This wall carries all connections of a 1,000 V magnetizing fixture. Zero is the middle of its lower visible edge; x is to the right, y up.

**Connections**
- Three sockets at x = -94.5, -40.5 and 13.5, y = 39.5: 32 mm thread, 3 mm key 16 mm above centre, ring nut.
- Two water bulkheads at x = 59 and 95, y = 39.5: M20, flats 17 apart, facing sideways.
- Signal connector at 76, 115.5: a 34 x 63 body passes through; M4 screws on 32 x 83.

**Frame**
- Posts 245 apart, with grooves 5.5 wide and 6 deep.
- Base and top 200 apart, with grooves 5.5 wide and 3 deep.

Plugs are pushed in with up to 200 N; design for 250. Stiff bus bars behind the sockets must be spared that force. The walls must not form a conducting loop round the coil, and live parts hold 3 kV to earth. Inside, a splash wall begins 10.6 mm behind the outer face. Make 40 a year.

A metal wall would help to close a turn round the coil and would bring earth close to the sockets. Phenolic laminate does neither, and it mills from sheet without a mould.

Stiffness sets the thickness. Taken as a plate resting on four edges, 10 mm laminate with 250 N at its middle bends 0.148 x 250 x 200² / (7,000 x 10³) = 0.21 mm, a little more with its openings. At 5 mm it would bend eight times as much and push on the bus bars.

The grooves take only 5.5 mm, so the rim is thinned to 5.4 from the inside. It measures 256.6 x 205.6, which leaves 0.4 mm of play each way, and all four edges carry load. The full-thickness field, 244 x 199, clears the frame by 0.5 mm all round.

Socket holes are 32.4 mm with a 3.2 mm keyway. Bulkhead holes are 20.5 mm with flats 17.3 apart. Neither fitting can turn while its nut is tightened. The connector's opening is 36 x 66.

The model, in CadQuery:

```python
"""Front panel."""

import cadquery as cq

CLEAR = {4: 4.5, 5: 5.5, 6: 6.6, 8: 9, 10: 11}  # clearance holes
PLAY = 0.1  # in close seats
POST_W = 35
POST_H = 200
POST_X = 140
GROOVE_W, GROOVE_DEPTH = 5.5, 6  # the posts' grooves, which take the thinned rim
PANEL_PLAY = 0.4
PANEL_H = POST_H - PANEL_PLAY
FRONT_W = 2 * (POST_X + GROOVE_DEPTH) - POST_W - PANEL_PLAY
FRONT_T, TONGUE_T, TONGUE_DEPTH = 10, GROOVE_W - PLAY, 3  # the front panel is let into posts, base and top
FRONT_H = PANEL_H + 2 * TONGUE_DEPTH
FRONT_FIELD = (2 * POST_X - POST_W - 1, POST_H - 1)  # its thick part, inside the box
PORT_LEVEL, SOCKET_X, SOCKET_PITCH = 39.5, -40.5, 54
SOCKETS = [(SOCKET_X + i * SOCKET_PITCH, PORT_LEVEL) for i in (-1, 0, 1)]
BULKHEADS = [(59, PORT_LEVEL), (95, PORT_LEVEL)]
CONNECTOR = (76, 115.5)
SOCKET_THREAD, SOCKET_HOLE, KEY_HOLE = 32, 32.4, 3.2
BULKHEAD_HOLE = 20.5
FLATS_HOLE = 17.3
FLATS_R = 3
FLANGE_SCREWS = (32, 83)
CUTOUT = (36, 66)
CUTOUT_R = 3.5


def corners(x, y):
    return [(-x, -y), (x, -y), (x, y), (-x, y)]


CONNECTOR_SCREWS = [(CONNECTOR[0] + x / 2, CONNECTOR[1] + y / 2) for x, y in corners(*FLANGE_SCREWS)]

keyed = (
    cq.Workplane("XY")
    .pushPoints(BULKHEADS)
    .circle(BULKHEAD_HOLE / 2)
    .extrude(-FRONT_T)
    .intersect(
        cq.Workplane("XY")
        .pushPoints(BULKHEADS)
        .rect(FLATS_HOLE, 2 * BULKHEAD_HOLE)
        .extrude(-FRONT_T)
    )
    .edges("|Z")
    .fillet(FLATS_R)
)

cutout = (
    cq.Workplane("XY")
    .moveTo(*CONNECTOR)
    .rect(*CUTOUT)
    .extrude(-FRONT_T)
    .edges("|Z")
    .fillet(CUTOUT_R)
)

result = (
    cq.Workplane("XY")
    .moveTo(0, FRONT_H / 2 - TONGUE_DEPTH)
    .rect(FRONT_W, FRONT_H)
    .extrude(-TONGUE_T)
    .moveTo(0, POST_H / 2)
    .rect(*FRONT_FIELD)
    .extrude(-FRONT_T)
    .pushPoints(SOCKETS)
    .hole(SOCKET_HOLE)
    .pushPoints([(x, y + SOCKET_THREAD / 2) for x, y in SOCKETS])
    .hole(KEY_HOLE)  # keyways
    .cut(keyed)
    .pushPoints(CONNECTOR_SCREWS)
    .hole(CLEAR[4])
    .cut(cutout)
)
```
